Please design the insulation between the two outer layers of end turns in a three-phase motor. The layers carry different phases, with 460 V between them.

Measured from the core's end face and the motor's axis:
- Inner coil: radii 55.75 to 62.25 mm. Outer coil: radii 62.5 to 69 mm, spanning 116°. Both end 36 mm from the core.
- Below the coils, insulating caps cover the wire bundles at the core, up to 10.25 mm.
- Lips on these caps stand up to 14.25 mm and are to lie against this part: one on its outside, 15° from the middle of the outer coil, and two on its inside, at 45° to each side.

Lacing tape is pulled tight over everything, and the winding is then dipped in varnish. Allow 150 °C in service. Each motor takes four, so 12,000 a year.

The gap between the coils is 0.25 mm, so this is one layer of 0.25 mm paper, curved to radius 62.25 mm inside. Aramid paper stands the 150 °C, bends round the coil without cracking and takes up varnish. A plain strip needs only a steel-rule die.

Its length and height come from the edges, where current could creep round from one phase to the other. The strip covers 136°, which is 10° more than the outer coil at each end, or 11 mm along the arc. It rises to 39 mm from the core, 3 mm past the copper.

The lower edge stands at 10.25 mm, on the caps over the wire bundles. A butt joint there would leave a path as soon as the lacing moved the paper. The caps' lips overlap the strip by 4 mm and close it. Flat, the blank is about 148 x 28.75 mm.

The part in CadQuery (millimetres):

```python
"""Outer phase paper."""

import cadquery as cq

PHASES = "UVW"
COIL_IN_R = 49
TIER = 6.5
PHASE_PAPER = 0.25
COIL_NECK = 10
COIL_OUT = 36
PAPER_OVER = 3
PAPER_ARC = 136
COIL_ARCH = COIL_NECK + PHASE_PAPER
PAPER_TOP = COIL_OUT + PAPER_OVER
TIER_R = {phase: COIL_IN_R + k * (TIER + PHASE_PAPER) for k, phase in enumerate(reversed(PHASES))}

phase = "V"

inner = TIER_R[phase] + TIER

result = (
    cq.Workplane("XZ")
    .moveTo(inner, COIL_ARCH)
    .rect(PHASE_PAPER, PAPER_TOP - COIL_ARCH, centered=False)
    .revolve(PAPER_ARC, (0, 0, 0), (0, 1, 0))
    .rotate((0, 0, 0), (0, 0, 1), -PAPER_ARC / 2)
)
```
